The breaker's opening spring pulls on the drive bar through an M8 eye bolt. Its nut sets the spring's tension, and with it the opening speed. Design the piece on the bar that this nut bears against.

Datum is the eye bolt's axis, which runs lengthwise in the middle plane of the 8 mm thick bar. A horn on the bar rises to 12 mm below that axis, and its top is 20 mm long. The nut is 13 mm across flats and sits on the side away from the spring; a thin lock nut sits on the other side. 

The pull is 310 N with the breaker open and 770 N closed. The bar moves 21.6 mm at each of 10,000 operations. It all happens inside a vented outdoor box. Plan for 1,500 a year.

The spring pulls in the bar's own plane but 12 mm above the horn, so the nut needs a face that stands across the bar. A flat tab set astride the horn gives that face and keeps the pull central.

It is laser-cut from 6 mm S355, 22 mm wide and 32 mm high. A slot 8.2 mm wide and 9 mm deep drops over the 8 mm horn. The slot's end rests on the horn's top and so sets the bolt hole's height, and the two legs can be welded to both sides of the bar. The hole is 9 mm, which leaves the M8 bolt 1 mm of play.

The weakest section is where the legs begin, 2 x 6.9 mm wide. There 770 N x 12 mm over 83 mm³ gives 112 MPa, about a third of S355's yield. The tab is zinc-plated together with the bar after welding.

CAD program (FreeCAD, mm):

```python
"""Spring tab."""

import FreeCAD as App
import Part
from FreeCAD import Vector

PIVOT_Z = 112
BAR_T = 8
SPRING_TAB = (22, 32)
SPRING_TAB_T = 6
HORN_TOP = 100
TENSIONER = (158.5, PIVOT_Z)


def upright_edges(shape, y):
    """The edges along z that stand at this y."""
    return [e for e in shape.Edges
            if abs(e.CenterOfMass.z - SPRING_TAB_T / 2) < 1e-5 and abs(e.CenterOfMass.y - y) < 1e-5]


(w, h), seat = SPRING_TAB, HORN_TOP - TENSIONER[1]
tab = Part.makeBox(w, h, SPRING_TAB_T, Vector(-w / 2, w / 2 - h, 0))
tab = tab.makeFillet(2, upright_edges(tab, w / 2 - h))
tab = tab.makeFillet(8, upright_edges(tab, w / 2))

slot = Part.makeBox(BAR_T + 0.2, h, SPRING_TAB_T + 2, Vector(-(BAR_T + 0.2) / 2, seat - h, -1))
hole = Part.makeCylinder(9 / 2, SPRING_TAB_T + 2, Vector(0, 0, -1))
tab = tab.cut(slot).cut(hole)

result = tab
Part.show(result)
```
